Design the link that keeps a gripper's finger parallel. It isn't driven: it only guides. Sizes count from its upper pin, with the gripper hanging down.
- Upper pin: 4 mm, fixed in a fork with inner faces 16 mm to each side of the middle plane.
- Lower pin: 4 mm, 55 mm away. It carries the finger's tongue, 10 mm thick, in the middle plane.
- The line between the pins points outward, from 12 degrees below level (open) to straight down (shut).
- The gripper's body ends in a flat face 9 mm above the upper pin, and the edge of that face lies 2 mm further out than the pin. The link must clear it when open.
- The driven link beside it carries a gear, 28 mm across its teeth, which lies 9 to 15.8 mm from the middle plane on one side. The gear's axis is 17 mm further in than the upper pin and 12 mm lower. The link must clear it in every position.
- Force between the pins: up to 450 N of push, and twice that if only this finger is blocked.
- 240 pieces a year, handled by guests, so no sharp gaps.

Opening is the tight position. The link then comes up against the edge of the gripper's body. A hollow of 12 mm radius above the upper eye lets that edge in, with about 1 mm to spare.

For guests this gap is not safe yet: it needs a weak servo behind it. While the gripper opens, the angle between the link's back and the gripper's side closes from 113 to 35 degrees, and the servo's 5 N m would squeeze a fingertip there with 150 N at the knuckle and more further in. The designer of the gripper's drive is therefore asked to limit the servo's torque for opening to 0.5 N m, which leaves 15 N at the knuckle and at most 60 N at the edge; the weight of the fingers takes only some 0.1 N m. Until that limit is set, no gripper with this link may go among guests. The link's outer edges are rounded by 0.4 mm, since sharp ones would dig into a caught finger. A rounding of 0.5 mm would reach the bosses, which stand just that far inside the rim of the upper eye.

The link is 26 mm wide, and 9 mm bosses at the upper pin reach 15.8 mm to each side. They centre it in the fork with 0.2 mm of play. A slot of 10.2 mm takes the finger's tongue and leaves cheeks of 7.9 mm, into which the lower pin is pressed. The upper hole runs on its pin at 4.03 mm.

When shut, the gear reaches to 3 mm from the line between the pins. The link bows outward round it and clears it by 1.8 mm. The back bulges outward like a knuckle, so the push, 900 N at worst, passes beside the middle of the section. With a lever of some 19 mm and a section of 26 x 13 mm, bending stays near 23 MPa, so 6061 is ample.

It is profiled and reamed lying down, which keeps both holes parallel, and then slotted standing up. The edges of slot and bosses are broken by hand.

The model, in CadQuery:

```python
"""Outer link."""

import math
import cadquery as cq

PALM_GAP = 16
PIN_D = 4
PLAY = 0.2
LINK = 55
LINK_ANGLE = 38
KNUCKLE = (32, 13)
OUTER_HALF = 13
TONGUE_HALF = 5
EYE_R = 5.5
EDGE = 0.4  # rounding of the outer edges, for guests' fingers; it ends just short of the bosses


def polar(r, angle):
    return r * math.cos(math.radians(angle)), r * math.sin(math.radians(angle))


def belt(plane, *wheels):
    """The outline that runs anticlockwise round circles (x, y, r): r is negative at a hollow."""
    normals = []
    for (ax, ay, ra), (bx, by, rb) in zip(wheels, wheels[1:] + wheels[:1]):
        dx, dy = bx - ax, by - ay
        normals.append(math.atan2(dy, dx) + math.acos((rb - ra) / math.hypot(dx, dy)))

    def touch(angle, wheel):
        x, y, r = wheel
        return x - r * math.cos(angle), y - r * math.sin(angle)

    outline = cq.Workplane(plane).moveTo(*touch(normals[-1], wheels[0]))
    for k, wheel in enumerate(wheels):
        before, after = normals[k - 1], normals[k]
        sweep = (after - before) % math.tau if wheel[2] > 0 else -((before - after) % math.tau)
        outline = outline.threePointArc(touch(before + sweep / 2, wheel), touch(after, wheel))
        outline = outline.lineTo(*touch(after, wheels[(k + 1) % len(wheels)]))
    return outline.close()


LINK_END = polar(LINK, -LINK_ANGLE)
PRESS_HOLE, RUNNING_HOLE = PIN_D - 0.03, PIN_D + 0.03


def pin(d, half_length, point=(0, 0)):
    return cq.Workplane("XZ").moveTo(*point).circle(d / 2).extrude(half_length, both=True)


(kx, kz), (ex, ez) = KNUCKLE, LINK_END

link = belt(
    "XZ",
    (0, 0, 5),
    (kx - 9, kz - 16, -4.5),
    (ex, ez, EYE_R + 1.5),
    (kx + 1, kz - 2, 9),
    (1, 17.2, -12),
).extrude(OUTER_HALF, both=True)
link = link.faces("|Y").edges().fillet(EDGE)  # the outline on both flanks
link = link.union(pin(9, PALM_GAP - PLAY))

tongue_slot = (
    cq.Workplane("XY")
    .box(ex + 20 - (kx - 12), 2 * TONGUE_HALF + PLAY, 33, centered=(False, True, False))
    .translate((kx - 12, 0, ez - 20))
)
link = link.cut(tongue_slot)
link = link.cut(pin(RUNNING_HOLE, 30))
link = link.cut(pin(PRESS_HOLE, 30, LINK_END))

result = link
```
